- Datum: the neck's axis at the underside of a robot's 3 mm roof. All sizes in mm.
- Job: hold the neck in line over the servo that turns it.
- Roof: a 34 hole for the neck, and holes for M3 countersunk screws on a 40 square round the axis.
- Neck: runs in two ball bearings, 30 x 37 x 4 with its middle 2.2 down, and 25 x 32 x 4 with its middle 11.4 down. The bearings come from above before the roof covers them, the neck afterwards through the roof's hole.
- Servo: middle 42 down, horn up, tail 35.1 to the rear; case 24.7 wide, 32 high, with a ridge on top and one below, each 13.4 wide and 1.2 high, that end 31 behind the axis; 2 mm case screws 20.5 apart, 29 behind the axis on top and 32.75 below.
- A push button's body begins 42.6 behind the axis.
- A plug on the robot's left begins 17.55 beside the axis and 32.3 behind it, 38 to 47 down.
- Loads: 30 N sideways at the crown, 145.5 above the roof's underside; 2.9 N m from the servo.
- Indoors; 150 a year.

The push at the crown becomes a couple on two bearings only 9.2 mm apart: 30 x 157 / 9.2 = 510 N on the upper one and 480 N on the lower. A 50 x 50 mm block, 15 mm thick, holds both, so their alignment doesn't depend on a joint between two pieces. It is printed in PETG, upright, which keeps the seats round.

Both seats open upward and end on ledges 0.9 mm wide that touch only the outer rings. The bore between them is 35.2 mm, so the 32 mm bearing passes through to its seat. The seats are 0.04 mm under size for a press fit.

Behind the axis a sleeve hangs down and grips the servo's tail. The upper case screws are driven from above, through the sleeve's upper part behind the block, before the roof covers it.

The sleeve is 33 mm wide, which leaves a gap of 1.05 mm to the plug on the left and side walls of 3.95 mm. At 35 mm it would pass the plug by only 0.05 mm, less than a print strays, so the two could touch.

The model, in build123d:

```python
"""Neck mount. Hangs under the roof and holds the neck's two bearings in line over its servo, which only turns the neck.
Both go in from above and lie on a floor, against which the neck is pressed in; the roof traps the upper one, and the neck's step the lower.
The neck's axis meets the roof's underside at (0, 2.4, 140); y points to the robot's rear, z up."""

import math
from build123d import *

SERVO_TAIL = 35.1
SERVO_W = 24.7
SERVO_T = 32
SERVO_R = 2.5
RIDGE_W, RIDGE_H, RIDGE_END = 13.4, 1.2, 31
CASE_HOLE_PITCH = 20.5
TAIL_HOLE = {1: 29, -1: 32.75}  # from the axis, on the horn's and the idler's side
M2_CLEAR = 2.3
M2_HEAD_BORE = 4.4
INSERT_D = 4
INSERT_HOLE = 6.5
CASE_GRIP = 2
LEAD_IN = 0.6
MOUTH, POCKET_END, POCKET_PLAY, FACE_PLAY = 17.6, 35.5, 0.2, 0.1
POCKET_HALF_W, POCKET_HALF_T = SERVO_W / 2 + POCKET_PLAY, SERVO_T / 2 + FACE_PLAY
GRIP_RIB_W, GRIP_RIB_AT, GRIP_RIB_PLAY = 4, 6, 0.1  # a push fit on the case's flanks; it is closer than the screws in their holes, so the walls take the torque
SLEEVE_HALF = 20.4  # over the walls that the case screws pass
LEAD_WAY_W = 12.4
TORSO_H = 143
DECK = 3
NECK_Y = 2.4
NECK_SERVO_Z = 98
NECK_BEARING = (25, 32, 4)
OUTER_RING_BORE = 30.2
BEARING_PRESS = 0.04
UPPER_BEARING = (30, 37, 4)
UPPER_OUTER_RING_BORE = 35.2
BEARING_FLOOR, BEARING_SUNK, BEARING_LEAD_IN = 1.6, 0.2, 0.4  # under the lower bearing; of the upper one, under the roof; of both seats
NECK_MOUNT_W, NECK_MOUNT_T, NECK_MOUNT_SCREWS, NECK_SLEEVE_HALF = 50, 15, 40, 16.5  # the sleeve clears a plug that begins 17.55 beside the axis
X, Y, Z = Vector(1, 0, 0), Vector(0, 1, 0), Vector(0, 0, 1)
CUT = Mode.SUBTRACT


def seat(origin, nose, horn):
    """A frame with its x along nose and its z along horn: where a servo, a screw or a board lies."""
    return Location(Plane(origin, x_dir=nose, z_dir=horn))


NECK_SEAT = seat((0, NECK_Y, NECK_SERVO_Z), -Y, Z)


def corners_of(width, height):
    return [(u * width / 2, v * height / 2) for u in (1, -1) for v in (1, -1)]


def outline(*corners):
    """A sketch through corners (u, v), or (u, v, radius) where one is rounded."""
    with BuildSketch() as sketch:
        Polygon(*[c[:2] for c in corners], align=None)
        for u, v, *radius in corners:
            if radius:
                fillet(sketch.vertices().sort_by_distance((u, v, 0))[0], radius[0])
    return sketch.sketch


def oblong(u0, u1, v0, v1, *radius):
    return outline((u0, v0, *radius), (u1, v0, *radius), (u1, v1, *radius), (u0, v1, *radius))


def discs(d, *spots):
    with BuildSketch() as sketch:
        with Locations(*(spots or [(0, 0)])):
            Circle(d / 2)
    return sketch.sketch


def slots(length, width, spots, angle=0):
    with BuildSketch() as sketch:
        with Locations(*spots):
            SlotOverall(length, width, rotation=angle)
    return sketch.sketch


def prism(axis, sketch, start, end, mode=Mode.ADD, at=Location()):
    """Extrudes a sketch along an axis of the frame at. Along x it is drawn in (y, z), along y in (x, z), along z in (x, y)."""
    plane, way = {"x": (Plane.YZ, X), "y": (Plane.XZ, Y), "z": (Plane.XY, Z)}[axis]
    extrude(at * Pos(way * start) * plane.location * sketch, amount=end - start, dir=toward(at, way), mode=mode)


def toward(frame, way):
    """A direction of that frame, in the frame round it."""
    return (frame * Pos(way)).position - frame.position


def funnel(at, d, depth=LEAD_IN):
    """A 45 degree lead-in or countersink to a hole of d, whose mouth is at the origin and opens to +z."""
    with Locations(at):
        Cone(d / 2, d / 2 + depth, depth, align=(Align.CENTER, Align.CENTER, Align.MAX), mode=CUT)


def insert_hole(at, depth=INSERT_HOLE, roof=None):
    """For an M3 heat-set insert. One that is printed lying is pointed toward roof, so that it needs no support"""
    prism("z", discs(INSERT_D), -depth, 0, CUT, at)
    if roof is not None:
        eaves = math.copysign(INSERT_D / 2 * math.sqrt(0.5), toward(at, Y).dot(roof))
        prism("z", outline((0, 0), (eaves, eaves), (0, 2 * eaves), (-eaves, eaves)), -depth, 0, CUT, at)


def servo_pocket(at, mouth=MOUTH, end=POCKET_END + 0.5, reach=(10, 10), lead_way=0, open_end=True):
    """The sleeve for a servo's tail, with a lead-in, ribs that guide its flanks, grooves whose ends stop the case's ridges, and holes for its screws.
    reach: how far the counterbores run on the horn's and the idler's side; 0 for no screws there.
    lead_way: the height of a tunnel for the leads. open_end: the sleeve ends with the tail."""
    section = lambda more: oblong(-POCKET_HALF_W - more, POCKET_HALF_W + more, -POCKET_HALF_T - more, POCKET_HALF_T + more)
    prism("x", section(0), -end, -mouth, CUT, at)
    loft([at * Plane.YZ.offset(-mouth - depth).location * section(LEAD_IN - depth) for depth in (0, LEAD_IN)], ruled=True, mode=CUT)
    for way in (1, -1):
        flank, wall, tail = way * (SERVO_W / 2 + GRIP_RIB_PLAY), way * POCKET_HALF_W, -SERVO_TAIL + SERVO_R / 2
        rib = outline((tail, wall), (tail, flank), (-mouth - 2 * LEAD_IN, flank), (-mouth - LEAD_IN, wall))
        for z in (GRIP_RIB_AT, -GRIP_RIB_AT):
            prism("z", rib, z - GRIP_RIB_W / 2, z + GRIP_RIB_W / 2, at=at)
    groove_w, groove_t = RIDGE_W / 2 + POCKET_PLAY, SERVO_T / 2 + RIDGE_H + POCKET_PLAY
    prism("x", oblong(-groove_w, groove_w, -groove_t, groove_t), -RIDGE_END, -mouth, CUT, at)
    if lead_way:
        prism("x", oblong(-LEAD_WAY_W / 2, LEAD_WAY_W / 2, -SERVO_T / 2 - lead_way, 0), -end, -MOUTH, CUT, at)
    for side, length in zip((1, -1), reach):
        if length:
            spots = [(-TAIL_HOLE[side], way * CASE_HOLE_PITCH / 2) for way in (1, -1)]
            floor = SERVO_T / 2 + CASE_GRIP
            run_out = POCKET_END - TAIL_HOLE[-1]  # the counterbores next to the tail open to its end
            heads = discs(M2_HEAD_BORE, *spots) if side > 0 or not open_end else slots(M2_HEAD_BORE + run_out, M2_HEAD_BORE, [(x - run_out / 2, y) for x, y in spots])
            prism("z", discs(M2_CLEAR, *spots), 0, side * floor, CUT, at)
            prism("z", heads, side * floor, side * (floor + length), CUT, at)


NECK_MOUNT_SEATS = [Pos(x, NECK_Y + y, TORSO_H) for x, y in corners_of(NECK_MOUNT_SCREWS, NECK_MOUNT_SCREWS)]  # its screws, in the roof
BEARING_Z = (TORSO_H - DECK - NECK_MOUNT_T + BEARING_FLOOR, TORSO_H - DECK - BEARING_SUNK - UPPER_BEARING[2])  # the floors of the lower and the upper seat
BEARING_SEATS = [Pos(0, NECK_Y, z) for z in BEARING_Z]

top, half, end = TORSO_H - DECK, NECK_MOUNT_W / 2, NECK_Y + POCKET_END
under = top - NECK_MOUNT_T
with BuildPart() as part:
    prism("z", oblong(-half, half, NECK_Y - half, NECK_Y + half, 5), under, top)
    prism("x", outline((NECK_Y + MOUTH, NECK_SERVO_Z - SLEEVE_HALF), (end, NECK_SERVO_Z - SLEEVE_HALF), (end, top), (NECK_Y + MOUTH, top)), -NECK_SLEEVE_HALF, NECK_SLEEVE_HALF)
    prism("z", discs(OUTER_RING_BORE, (0, NECK_Y)), under, top, CUT)
    prism("z", discs(UPPER_OUTER_RING_BORE, (0, NECK_Y)), BEARING_Z[0] + NECK_BEARING[2], top, CUT)
    for at, d, depth in zip(BEARING_SEATS, (NECK_BEARING[1], UPPER_BEARING[1]), (NECK_BEARING[2], UPPER_BEARING[2] + BEARING_SUNK)):
        prism("z", discs(d - BEARING_PRESS), 0, depth, CUT, at)
        funnel(at * Pos(0, 0, depth), d - BEARING_PRESS, BEARING_LEAD_IN)
    servo_pocket(NECK_SEAT, reach=(TORSO_H - NECK_SERVO_Z, 5))
    for at in NECK_MOUNT_SEATS:
        insert_hole(at * Pos(0, 0, -DECK))

result = part.part
```
